- Job: steady a delivery robot's body by linking its two sprung wheel carriers, without lifting a wheel out of a dip.
- Datum: the line through both carriers' bushes, at the robot's middle.
- The bushes' flanges face inward at 134 mm on each side; their bores are 11 deep. Stock bores are 4, 5, 6 and 8 mm.
- Two plastic guides, 20 wide, stand at 90 on each side. Their slots run from 86 to 98 behind the datum, and are cut to the bar's thickness.
- Each carrier rises 3 and drops 20, alone or with the other. Its own springs give 2.68 N/mm.
- A tyre bears 142 N on a level floor. It must keep 30 N when it alone hangs 20 down. Within that, the stiffer the better.
- Indoors. 300 a year.

The tyre's 30 N limits the bar to (142 − 30) / 20 − 2.68 = 2.9 N/mm.

A 5 mm rod with arms of 92 mm and a middle of 234 gives GJ / (L r²) = 2.5 N/mm in twist alone, and about 2.1 with its bending. The tyre keeps 46 N. A 6 mm rod would be twice as stiff and leave about 1 N. A 4 mm rod would have under half the stiffness, so 5 it is.

At the greatest difference, 23 mm, each end bears 48 N. The arm's root then sees 48 × 92 / 12.3 = 360 MPa. Quenched and tempered 42CrMo4 yields at about 900.

The bar is one rod with four bends of 16 mm radius, all in one plane. The arms stand at 117, between guides and carriers, so the rod is straight where it runs in the guides and bushes. The ends reach 148, right through the bushes. A zinc-flake coat keeps off rust.

The part in build123d (millimetres):

```python
"""Anti-roll bar. A cranked torsion bar from carrier to carrier. It steadies the body, and is softer than one carrier's springs, so that either wheel alone follows the floor to full droop."""

import math
from build123d import *

SIDE = Plane.YZ
ROLL_BAR_D = 5
ROLL_BAR_BEND = 16
ROLL_BAR_HALF = 117
ROLL_BAR_END = 148
ROLL_BAR_Y = 103
ROLL_PIN_Y = 11


def rounded_path(points, radii, closed):
    """Lines through the points, with an arc at each corner that has a radius."""
    ends, edges = [], []
    for k, (tip, radius) in enumerate(zip(points, radii)):
        a, b = (tip - points[k - 1]).normalized(), (points[(k + 1) % len(points)] - tip).normalized()
        half = math.atan2(a.cross(b).length, a.dot(b)) / 2
        leg = radius * math.tan(half) if radius else 0
        ends.append((tip - a * leg, tip + (b - a).normalized() * radius * (1 / math.cos(half) - 1) if leg > 1e-3 else None, tip + b * leg))
    for k, (start, middle, end) in enumerate(ends):
        edges += [Edge.make_three_point_arc(start, middle, end)] if middle is not None else []
        following = ends[(k + 1) % len(ends)][0]
        if (closed or k < len(ends) - 1) and (following - end).length > 1e-6:
            assert (following - end).dot(points[(k + 1) % len(points)] - points[k]) > 0, f"the radii at {points[k]} overlap"
            edges.append(Edge.make_line(end, following))
    return Wire(edges)


half = [(ROLL_BAR_END, 0), (ROLL_BAR_HALF, 0), (ROLL_BAR_HALF, ROLL_BAR_Y - ROLL_PIN_Y)]
path = rounded_path([Vector(p) for p in (*half, *((-x, y) for x, y in reversed(half)))], [0, *[ROLL_BAR_BEND] * 4, 0], False)
with BuildPart() as bar:
    with BuildSketch(SIDE.offset(ROLL_BAR_END)):
        Circle(ROLL_BAR_D / 2)
    sweep(path=path)

result = bar.part
```
